Four planet gears carry the output torque of a compact robot joint.
- Each meshes with a 23-tooth sun and a 65-tooth ring, module 0.6, pressure angle 20°, on a centre distance of 13.2 mm.
- Sun and ring teeth are already cut 0.018 mm thin. Each mesh wants 0.036 mm of backlash.
- It turns on a 4 mm hardened pin with a needle cage 4 × 7 × 7, and the needles run directly on the gear.
- Brass washers, 9 mm outside, stand 7.2 mm apart at its ends.
- The carrier leaves a round space of 14.6 mm for it.
- At peak each mesh pushes with 284 N, so the pin takes 568 N. At rated speed it turns at 542 rpm on the pin.
- It runs in grease, at up to about 100 °C.
- 2,400 a year are needed.

Ring less sun, halved, gives 21 teeth, so the tip diameter is 13.8 mm and fits the 14.6 mm space. I make the gear 7 mm wide, which matches the needle cage and leaves 0.1 mm of play at each end.

At 284 N over 7 × 0.6 mm, with a root factor of 4.4, the teeth see about 300 MPa. The bore is also a raceway. Both call for a hard skin on a tough core, so I hob it in 16MnCr5 and case-harden it 0.2 mm deep, then grind.

The bore is 7.01 mm, which leaves the needles 0.01 mm of play; more would show as lost motion at the output. Between bore and tooth root there is 2.0 mm of rim. The teeth are cut 0.018 mm thin, which with the neighbours' 0.018 mm makes the backlash asked for. Edges are broken by 0.3 mm.

The part in FreeCAD (millimetres):

```python
"""Output planet."""

import math
import FreeCAD as App
import Part
from FreeCAD import Vector

EDGE = 0.3
NEEDLE_CAGE = (4, 7, 7)
MODULE, PRESSURE_ANGLE, ROOT_FILLET = 0.6, 20, 0.2
PLANET_TEETH = 21
BACKLASH = 0.018  # off each tooth: with the planets' play on their pins, just under 15 arc-minutes at the output
PLANET_D = MODULE * (PLANET_TEETH + 2)
RACE_PLAY = 0.01  # over the needles of an output planet


def polar(radius, angle):
    return Vector(radius * math.cos(math.radians(angle)), radius * math.sin(math.radians(angle)), 0)


def flank(teeth, inner_r, outer_r, thinner, steps=4):
    """One involute flank of the tooth on +x, from root to tip, as (radius, angle)."""
    pitch_r = MODULE * teeth / 2
    base_r = pitch_r * math.cos(math.radians(PRESSURE_ANGLE))
    involute = lambda r: math.sqrt((r / base_r) ** 2 - 1) - math.acos(base_r / r)
    half = (math.pi * MODULE / 2 - thinner) / (2 * pitch_r) + involute(pitch_r)
    start = max(inner_r, base_r)
    radii = [start + (outer_r - start) * (k / steps) ** 1.5 for k in range(steps + 1)]
    return [(r, math.degrees(half - involute(r))) for r in radii]


def toothed(teeth, inner_r, outer_r, thinner):
    """A wheel's outline, with a tooth on +x."""
    side, step = flank(teeth, inner_r, outer_r, thinner), 360 / teeth
    foot, filleted = side[0][1], side[0][0] > inner_r
    spread = math.degrees(ROOT_FILLET / inner_r) * filleted
    edges = []
    for at in (k * step for k in range(teeth)):
        for way in (-1, 1):
            curve = Part.BSplineCurve()
            curve.interpolate([polar(r, at + way * a) for r, a in side])
            edges.append(curve.toShape())
            if filleted:
                root = [side[0], (inner_r + 0.4 * ROOT_FILLET, foot + 0.3 * spread), (inner_r, foot + spread)]
                edges.append(Part.Arc(*[polar(r, at + way * a) for r, a in root]).toShape())
        edges.append(Part.Arc(*[polar(outer_r, at + way * side[-1][1]) for way in (-1, 0, 1)]).toShape())
        edges.append(Part.Arc(*[polar(inner_r, at + a) for a in (foot + spread, step / 2, step - foot - spread)]).toShape())
    return Part.Face(Part.Wire(Part.sortEdges(edges)[0]))


width = NEEDLE_CAGE[2]
blank = Part.makeCylinder(PLANET_D / 2, width).cut(Part.makeCylinder((NEEDLE_CAGE[1] + RACE_PLAY) / 2, width))
blank = blank.makeChamfer(EDGE, [e for e in blank.Edges if isinstance(e.Curve, Part.Circle)])
# the seam goes into a tooth gap, so that no tooth tip is split
blank = blank.rotated(Vector(0, 0, 0), Vector(0, 0, 1), 180 / PLANET_TEETH)

pitch_r = MODULE * PLANET_TEETH / 2
wheel = toothed(PLANET_TEETH, pitch_r - 1.25 * MODULE, pitch_r + 1.1 * MODULE, BACKLASH)
teeth = wheel.translated(Vector(0, 0, -1)).extrude(Vector(0, 0, width + 2))

result = blank.common(teeth)
Part.show(result)
```
